Two throttled oil circuits at up to 210 bar meet in this body of a prosthetic knee's damper, which rocks about 8° in the shin. From the lower pivot (z along the cylinder, y rearward): a 22 mm piston strokes 46 mm down from z = 124.5; a gland with M24 × 1 thread and 24.37 mm pilot closes the top at 139; a cap at z = 12 has a 21.9 × 5.5 mm spigot and four M3 screws on 18 × 23 mm; a 22 mm floating piston works above it, up to 46. Two 8 mm valve rotors, 17 long, enter at (±8, 29.5) from z = 54, under a retainer (M2 at (−12.2, 24.5), (12.2, 35.5)) and motor mount (M2.5 at (0, 26), (0, 34)). Also fit two check valves and a relief valve (M8 × 1), a 3 × 8 mm thermistor, an M5 fill screw and an M3 cover screw. Clear 16 mm ahead, 55 mm across. With the knee fully bent and the socket aligned 7° back, the socket lies at y = 20 behind the top (z = 119 to 136), and the 15 mm wide lobes of its adapter, at x = ±18, reach in to y = 16.5 at z = 140. Yearly: 4,000.

One block of 7075-T6 holds both cylinders and every oil way, so the damper needs no pipes. It is milled from four sides, and the ways are straight drillings closed with plugs.

The body is 29 mm wide, which leaves 3.5 mm of wall round the 22 mm bore and about 78 MPa at 210 bar. The weakest ring is the 24.4 mm recess near the top, with 2.3 mm of wall and about 123 MPa.

A 9 mm wall separates working chamber and compensator, and carries one check valve and the relief valve. The upper port opens into the recess, above the piston, so no seal passes a port's edge. A 20° lead-in below it guides the seals in.

The valve block stands only where the rotors need it; elsewhere the rear is cut back to narrow ribs round the risers. Cylinder and valve bores are honed oversize by what the 25 µm hard anodising grows, and get a wear-resistant face.

The model, in build123d:

```python
"""Damper body."""

from math import cos, radians, sin, tan
from build123d import *

SIDES = (-1, 1)
BOND = 0.1  # play of a bonded seat
BORE_D = 22
LEAD_IN_D = 23
LEAD_IN_ANGLE = 20
BODY_HALF, BODY_EDGE, BODY_LOW, BODY_TOP = 14.5, 5, 12, 139
RIB_Y, RIB_HALF, RIB_END, UPPER_RIB_Y, RIB_X, RIB_R = 22, 5, 35, 19, 3, 11
RIB_NICK, RIB_NICK_H = ((8, 22), (18, 12)), 4  # clears the socket's adapter when the knee is fully bent and aligned back
BLOCK_Y, BLOCK_LOW, BLOCK_TOP = 38, 54, 85
WALL_LOW, WALL_TOP = 46, 55  # between compensator and working chamber
CAP_THREAD = 24
FINE = 1
MOUTH_D = 24.4
MOUTH_L = 4.2
RECESS_LOW, RECESS_TOP = 125, 129.5  # the upper port opens into this groove, so no seal passes over its edge
FOOT_SCREWS = (18, 23)
VALVE_X = 8
VALVE_Y = 29.5
VALVE_D = 8
VALVE_L = 17
RISER_X, RISER_Y, RETURN_Y, PORT_Z, GALLERY_Z, RETURN_Z, UPPER_PORT_Z, COVER_SCREW_Z = 9, 14.5, 17, 67, 79, 44.4, 127.2, 70
PLUG_D = 4
PLUG_L = 3.2
RISER_D, RISER_THREAD, RISER_PITCH, UPPER_PORT_SLANT = 5.3, 6, 0.75, 30  # the upper port is drilled aslant, through the cylinder's mouth
CHECK_D = 8
CHECK_L = 7
CHECK_SEAT = 3.6
FLOOR_CHECK_Y = 6
REAR_CHECK_Y = 19
RELIEF_Y = -4.5
SCREW_PLUG_L = 6
PROBE_D, PROBE_L, PROBE_AT = 3, 8, (-BODY_HALF - 2, 4, (WALL_LOW + WALL_TOP) / 2)
PLATE_SCREW_Y = (26, 34)
RETAINER_SCREWS = ((-12.2, 24.5), (12.2, 35.5))


def grid(w, h):
    return [(i * w / 2, j * h / 2) for i in SIDES for j in SIDES]


UP = (Align.CENTER, Align.CENTER, Align.MIN)
X, Y, Z = Vector(1, 0, 0), Vector(0, 1, 0), Vector(0, 0, 1)


def turned(profile, mode=Mode.ADD, at=Plane.XY):
    """Revolves (diameter, z) points about Z; a third number is the radius of the arc that leads to the point."""
    with BuildSketch(Plane(at.origin, at.x_dir, -at.y_dir)) as half:
        with BuildLine():
            points = [(0, profile[0][1]), *profile, (0, profile[-1][1]), (0, profile[0][1])]
            for a, b in zip(points, points[1:]):
                ends = (a[0] / 2, a[1]), (b[0] / 2, b[1])
                if len(b) > 2:
                    RadiusArc(*ends, b[2])
                elif ends[0] != ends[1]:
                    Line(*ends)
        make_face()
    revolve(half.sketch, Axis(at.origin, at.z_dir), mode=mode)


def groove(d, root, z0, z1):
    return [(d, z0), (root, z0), (root, z1), (d, z1)]


def outline(corners, plane=Plane.XY):
    """A polygon; a third number rounds that corner."""
    with BuildSketch() as sketch:
        with BuildLine():
            Polyline(*[c[:2] for c in corners], close=True)
        make_face()
        for c in corners:
            if len(c) > 2:
                fillet(sketch.vertices().sort_by_distance((c[0], c[1], 0))[0], c[2])
    return plane * sketch.face()


def block(x, y, z, mode=Mode.ADD):
    with Locations((min(x), min(y), min(z))):
        Box(abs(x[1] - x[0]), abs(y[1] - y[0]), abs(z[1] - z[0]), align=Align.MIN, mode=mode)


def peg(at, along, d, length, mode=Mode.ADD):
    with Locations(Plane(at, z_dir=along)):
        Cylinder(d / 2, length, align=UP, mode=mode)


def hole(at, along, d, depth, **more):
    """A drilled hole, deep to its full diameter; more: tap, tap_depth, pitch, ream, countersink, flat."""
    return dict(at=tuple(at), along=tuple(along), d=d, depth=depth, **more)


def drilled(holes):
    for h in holes:
        at, d = Plane(h["at"], z_dir=h["along"]), h.get("ream", h["d"])
        turned([(d, 0), (d, h["depth"]), (h["d"], h["depth"]), (0, h["depth"] + (0 if "flat" in h else 0.3 * h["d"]))], Mode.SUBTRACT, at)
        if "tap" in h:
            peg(h["at"], h["along"], h["tap"], h["tap_depth"], Mode.SUBTRACT)
        if "countersink" in h:
            turned([(h["countersink"] + 2, -1), (0, h["countersink"] / 2)], Mode.SUBTRACT, at)


LEAD_IN_L = (LEAD_IN_D - BORE_D) / 2 / tan(radians(LEAD_IN_ANGLE))
UPPER_BORE = [(MOUTH_D + 1, BODY_TOP), (MOUTH_D, BODY_TOP - 0.5), *groove(MOUTH_D, CAP_THREAD, BODY_TOP - MOUTH_L, RECESS_TOP), (MOUTH_D, RECESS_LOW),
              (LEAD_IN_D, RECESS_LOW), (BORE_D, RECESS_LOW - LEAD_IN_L), (BORE_D, WALL_TOP)]
LOWER_BORE = [(LEAD_IN_D, BODY_LOW), (BORE_D, BODY_LOW + LEAD_IN_L), (BORE_D, WALL_LOW)]


def cartridge_seat(at, along, depth):
    return hole(at, along, CHECK_D - FINE, depth, tap=CHECK_D, pitch=FINE, tap_depth=depth - 1.5, flat=True)


CHECK_FLOOR = WALL_TOP - CHECK_L
FLOOR_SEATS = [cartridge_seat((0, y, WALL_TOP), -Z, CHECK_L) for y in (FLOOR_CHECK_Y, RELIEF_Y)]
FLOOR_HOLES = [hole((0, y, WALL_LOW), Z, PLUG_D, CHECK_FLOOR - WALL_LOW + 1) for y in (FLOOR_CHECK_Y, RELIEF_Y)]
REAR_PLUGS = [hole(at, -Y, PLUG_D, PLUG_L) for at in (*[(s * VALVE_X, BLOCK_Y, PORT_Z) for s in SIDES], (0, RIB_Y, RETURN_Z))]
REAR_HOLES = [*REAR_PLUGS, hole((-VALVE_X, BLOCK_Y, PORT_Z), -Y, 3, BLOCK_Y - 5), hole((VALVE_X, BLOCK_Y, PORT_Z), -Y, 3, BLOCK_Y - RISER_Y),
              hole((0, RIB_Y, RETURN_Z), -Y, 3, RIB_Y - 9),
              cartridge_seat((VALVE_X, BLOCK_Y, GALLERY_Z), -Y, BLOCK_Y - REAR_CHECK_Y), hole((VALVE_X, REAR_CHECK_Y, GALLERY_Z), -Y, CHECK_SEAT, REAR_CHECK_Y - RISER_Y),
              hole((0, BLOCK_Y, GALLERY_Z), -Y, 4.2, BLOCK_Y - RETURN_Y, tap=5, tap_depth=6.3), hole((0, BLOCK_Y, COVER_SCREW_Z), -Y, 2.5, 9, tap=3, tap_depth=7.5)]
RISERS = [hole((RISER_X, RISER_Y, BODY_TOP), -Z, RISER_D, BODY_TOP - PORT_Z, tap=RISER_THREAD, pitch=RISER_PITCH, tap_depth=SCREW_PLUG_L + 1.5),
          hole((0, RETURN_Y, RIB_END), Z, PLUG_D, GALLERY_Z - RIB_END + 2.5)]
TO_RISER = Vector(RISER_X, RISER_Y).normalized()
UPPER_PORT_WAY = TO_RISER * cos(radians(UPPER_PORT_SLANT)) - Z * sin(radians(UPPER_PORT_SLANT))
UPPER_PORT = hole(TO_RISER * MOUTH_D / 2 + Z * UPPER_PORT_Z - UPPER_PORT_WAY * 1.5, UPPER_PORT_WAY, 3, 7)
FOOT_HOLES = [hole((x, y, BODY_LOW), Z, 2.5, 9.5, tap=3, tap_depth=8) for x, y in grid(*FOOT_SCREWS)]
PROBE_HOLE = hole(PROBE_AT, X, PROBE_D + BOND, PROBE_L)
GALLERY = hole((-BODY_HALF, VALVE_Y, GALLERY_Z), X, PLUG_D, BODY_HALF + VALVE_X)
VALVE_HOLES = [*[hole((s * VALVE_X, VALVE_Y, BLOCK_LOW), Z, 3.5, GALLERY_Z - BLOCK_LOW) for s in SIDES],
               *[hole((s * VALVE_X, VALVE_Y, BLOCK_LOW), Z, VALVE_D - 0.2, VALVE_L + 1.5, ream=VALVE_D, countersink=VALVE_D + 1) for s in SIDES],
               *[hole((0, y, BLOCK_LOW), Z, 2.05, 8.5, tap=2.5, tap_depth=7) for y in PLATE_SCREW_Y],
               *[hole((x, y, BLOCK_LOW), Z, 1.6, 7, tap=2, tap_depth=6) for x, y in RETAINER_SCREWS]]
RELIEFS = [((-40, BLOCK_TOP), (RIB_X, BLOCK_TOP, RIB_R), (RIB_X, 160), (-40, 160)),
           *[((s * 40, BLOCK_LOW), (s * RIB_HALF, BLOCK_LOW, RIB_R), (s * RIB_HALF, -10), (s * 40, -10)) for s in SIDES]]

with BuildPart() as body:
    extrude(outline(((-BODY_HALF, -BODY_HALF, BODY_EDGE), (BODY_HALF, -BODY_HALF, BODY_EDGE), (BODY_HALF, RIB_Y), (-BODY_HALF, RIB_Y)), Plane.XY.offset(BODY_LOW)), BODY_TOP - BODY_LOW, dir=Z)
    block((-BODY_HALF, BODY_HALF), (RIB_Y, BLOCK_Y), (BLOCK_LOW, BLOCK_TOP))
    for corners in RELIEFS:
        extrude(outline(corners, Plane.XZ.offset(-BODY_HALF)), 30, dir=Y, mode=Mode.SUBTRACT)
    block((-20, 20), (UPPER_RIB_Y, BLOCK_Y), (BLOCK_TOP, BODY_TOP), Mode.SUBTRACT)
    block((-20, 20), (BODY_HALF, BLOCK_Y), (BODY_LOW, RIB_END), Mode.SUBTRACT)
    extrude(outline((*RIB_NICK, (20, RIB_Y)), Plane.XY.offset(BODY_TOP)), RIB_NICK_H, dir=-Z, mode=Mode.SUBTRACT)
    turned(UPPER_BORE, Mode.SUBTRACT)
    turned(LOWER_BORE, Mode.SUBTRACT)
    drilled([*REAR_HOLES, *RISERS, UPPER_PORT, GALLERY, *VALVE_HOLES, *FLOOR_SEATS, *FLOOR_HOLES, *FOOT_HOLES, PROBE_HOLE])

result = body.part
```
